- Carries one wheel corner of a 60 kg robot and swings ±5° on the frame. Left and right corners are both needed.
- Datum: pivot axis; x toward the wheel, y up, z inboard from the steering housing's pad.
- Pivot: 25 mm shaft; two pressed-in flanged bushes, 28 mm outside, 16 long, flange 35 x 1.5. Thrust shims at z = −1.7 and 49.5.
- Steering housing: flat pad at z = 0, 84 x 34, centred on x = 190; M6 threads at x = 190 ± 32, y = ±9.
- Spring: 30 mm washer at x = 110, y = 18, z = 12.5, held by a buffer's M6 stud, 8 long. A droop buffer meets the underside at x = 110, y = −18.
- Worst load: a kerb pushes 2.4 kN toward the pivot at y = −177, z = −62; the droop buffer answers with 3.9 kN.
- Dusty; 200 a year.

Both hands are needed, so I make the arm symmetrical about its middle plane and tap the spring's M6 hole in both edges. Turned over, one part fits every corner.

It is milled from 6061-T6 bar: 25 mm thick, 40 high at the pivot and 36 at the pad. The eye is 48 long, which fills the space between the shims and leaves 0.2 mm of play with the bush flanges.

The wheel stands outboard, so the kerb bends the arm sideways: 2.4 kN × 71 mm = 171 N m. The pocket near the pivot is therefore only 10 deep; its section gives about 105 MPa from this alone. With the buffer's force I estimate 190 MPa there and 220 at the tapped hole, against 240 yield, so this needs a test.

At the pad the housing backs the arm, and the pocket goes 21 deep. Screw heads are sunk 9 mm.

CAD program (OpenSCAD, mm):

```openscad
// Arm. From its pivot along x; z points inboard. Turned over, it serves all four corners.

$fn = 96;
eps = 0.01;

WHEELBASE = 570;
POST_X = 205;
PIVOT_X = 95;
BUSH_D = 28;
ARM_L = WHEELBASE / 2 - PIVOT_X;
ARM_H = 36;
ARM_T = 25;
ARM_HUB = 48;
ARM_EYE = 40;
ARM_POCKET = 21;
ARM_WINDOW = [25, 75];
ARM_WINDOW_DEPTH = 10;  // shallow, since the wheel stands outboard and twists the arm here
PAD_W = 84;
PAD_HOLES = [32, 9];
PAD_SUNK = 9;
SPRING_D = 30;
POCKET_R = 6.5;

// M6 screws
THREAD = 6;
PITCH = 1;
CLEARANCE = 6.6;
COUNTERBORE = 11;

Y = [0, 1, 0];
Z = [0, 0, 1];
SIDES = [-1, 1];

spring_x = POST_X - PIVOT_X;
end = ARM_L + PAD_W / 2;

function unit(v) = v / norm(v);

// An outline from its half on one side of the x axis.
function both_sides(half) = concat(
    half,
    [for (i = [len(half) - 1 : -1 : 0]) [half[i][0], -half[i][1], half[i][2]]]
);

// The arc of radius r that rounds corner p between its neighbours a and b.
function corner_arc(a, p, b, r) =
    let (
        u = unit(a - p),
        v = unit(b - p),
        half = acos(u * v) / 2,
        centre = p + unit(u + v) * r / sin(half),
        start = p + u * r / tan(half) - centre,
        from = atan2(start[1], start[0]),
        sweep = sign(cross(-u, v)) * (180 - 2 * half),
        steps = ceil($fn * abs(sweep) / 360)
    )
    [for (i = [0 : steps])
        let (t = from + sweep * i / steps)
        centre + r * [cos(t), sin(t)]];

// A polygon; the third number rounds that corner.
module outline(points) {
    n = len(points);
    xy = [for (p = points) [p[0], p[1]]];
    polygon([
        for (i = [0 : n - 1])
            each points[i][2] > 0
                ? corner_arc(xy[(i + n - 1) % n], xy[i], xy[(i + 1) % n], points[i][2])
                : [xy[i]]
    ]);
}

module rounded_rectangle(length, height, r) {
    offset(r = r)
        square([length - 2 * r, height - 2 * r], center = true);
}

// Turns z toward way, at a point.
module facing(point, way) {
    translate(point)
        rotate([0, acos(way[2]), atan2(way[1], way[0])])
            children();
}

// A hole into a face that looks toward way.
module drill(point, way, diameter, depth) {
    facing(point, way)
        translate([0, 0, -depth])
            cylinder(d = diameter, h = depth + eps);
}

// A blind thread, drilled three pitches deeper.
module tap(point, way, depth) {
    drill(point, way, THREAD, depth);
    drill(point, way, THREAD - PITCH, depth + 3 * PITCH);
}

module counterbore(point, way, sunk, depth) {
    drill(point, way, CLEARANCE, depth);
    drill(point, way, COUNTERBORE, sunk);
}

module lead_in(point, way, diameter, size = 0.5) {
    facing(point, way)
        translate([0, 0, -1.5 * size])
            cylinder(r1 = diameter / 2 - size / 2, r2 = diameter / 2 + size + eps, h = 1.5 * size + eps);
}

module pocket(x, length, height, depth) {
    translate([x, 0, ARM_T - depth])
        linear_extrude(depth + eps)
            rounded_rectangle(length, height - 10, POCKET_R);
}

module arm() {
    difference() {
        union() {
            linear_extrude(ARM_T)
                outline(both_sides([
                    [0, -ARM_EYE / 2, 0],
                    [ARM_WINDOW[1], -ARM_EYE / 2, 20],
                    [spring_x - SPRING_D / 2 - 3, -ARM_H / 2, 20],
                    [end, -ARM_H / 2, 4]
                ]));
            cylinder(d = ARM_EYE, h = ARM_HUB);
        }

        pocket((ARM_WINDOW[0] + ARM_WINDOW[1]) / 2, ARM_WINDOW[1] - ARM_WINDOW[0], ARM_EYE, ARM_WINDOW_DEPTH);
        pocket(ARM_L, 44, ARM_H, ARM_POCKET);

        drill([0, 0, ARM_HUB], Z, BUSH_D, ARM_HUB + eps);
        lead_in([0, 0, ARM_HUB], Z, BUSH_D);
        lead_in([0, 0, 0], -Z, BUSH_D);

        for (a = SIDES, b = SIDES)
            counterbore([ARM_L + a * PAD_HOLES[0], b * PAD_HOLES[1], ARM_T], Z, PAD_SUNK, ARM_T + eps);

        for (s = SIDES)
            tap([spring_x, s * ARM_H / 2, ARM_T / 2], Y * s, 8);
    }
}

arm();
```
